Design the iron core of a small servo motor's stator. 1,500 a year.

- **Rotor:** 21.1 across, six poles, magnets 58 long in two rows turned 10° apart. That offset is half the 20° cogging period of six poles with nine teeth. Keep the air gap between 0.4 and 0.5.
- **Winding:** nine coils, one a tooth, 85 turns each, laid by a needle through the slot openings. A 0.2 insulating coat goes on the slot walls first. Wire should fill less than half the slot.
- **Motor frame:** aluminium, bore 44, with a step to 43 that the core's front end seats on. The core is held by the fit alone and may not work loose at 130 °C.
- **Torque:** 0.26 N m in use, 0.77 N m at the motor's peak.

The frame can be heated to 150 °C for assembly.

The field in the core alternates, so it is built of 0.35 mm M270-35A sheet, punched, interlocked and stacked to 58, the length of the magnets. The outside is then ground.

It is ground to 44.08, an interference of 0.08. At 150 °C the frame's bore grows 44 × 23e-6 × 130 = 0.13, so the core drops in. With both parts at 130 °C aluminium outgrows steel by about 0.056, which leaves 0.024 of grip at the nominal sizes. An H7 bore can be 0.025 over and would use that up, so the frame must be bored to 44 H6 (0 to +0.016) and the core ground to between 44.08 and 44.09. The loosest pair then keeps 0.008 at 130 °C. That is at least 1 MPa on the joint, which at a friction of 0.1 holds about 17 N m against the peak of 0.77. The tightest pair still has 0.04 of clearance at 150 °C.

The 22 bore gives an air gap of 0.45.

Nine teeth, 3.6 wide, stand between slots that run from 12 to 20 in radius. Inside the coat each slot has about 54 mm² for 170 wires. The ring behind the slots is 2 mm thick.

The tooth tips are 1 mm thick and spread over the slots to keep the wire in. They leave mouths 2 mm wide for the needle.

The model, in build123d:

```python
"""Stator."""

from build123d import *

SLOTS = 9
STATOR_L = 58
STATOR_D = 44.08
STATOR_BORE = 22
SLOT_IN = 12
SLOT_OUT = 20
TOOTH_W = 3.6
MOUTH_W = 2


def stator_slots(liner=0):
    with BuildSketch() as sketch:
        Circle(SLOT_OUT - liner)
        Circle(SLOT_IN + liner, mode=Mode.SUBTRACT)
        with PolarLocations(SLOT_OUT / 2, SLOTS):
            Rectangle(SLOT_OUT, TOOTH_W + 2 * liner, mode=Mode.SUBTRACT)
    return sketch.sketch


outside = STATOR_D

with BuildPart() as part:
    with BuildSketch():
        Circle(outside / 2)
        Circle(STATOR_BORE / 2, mode=Mode.SUBTRACT)
        add(stator_slots(), mode=Mode.SUBTRACT)
        with PolarLocations(SLOT_IN, SLOTS, 180 / SLOTS):
            Rectangle(2 * MOUTH_W, MOUTH_W, mode=Mode.SUBTRACT)
    extrude(amount=STATOR_L)

result = part.part
```
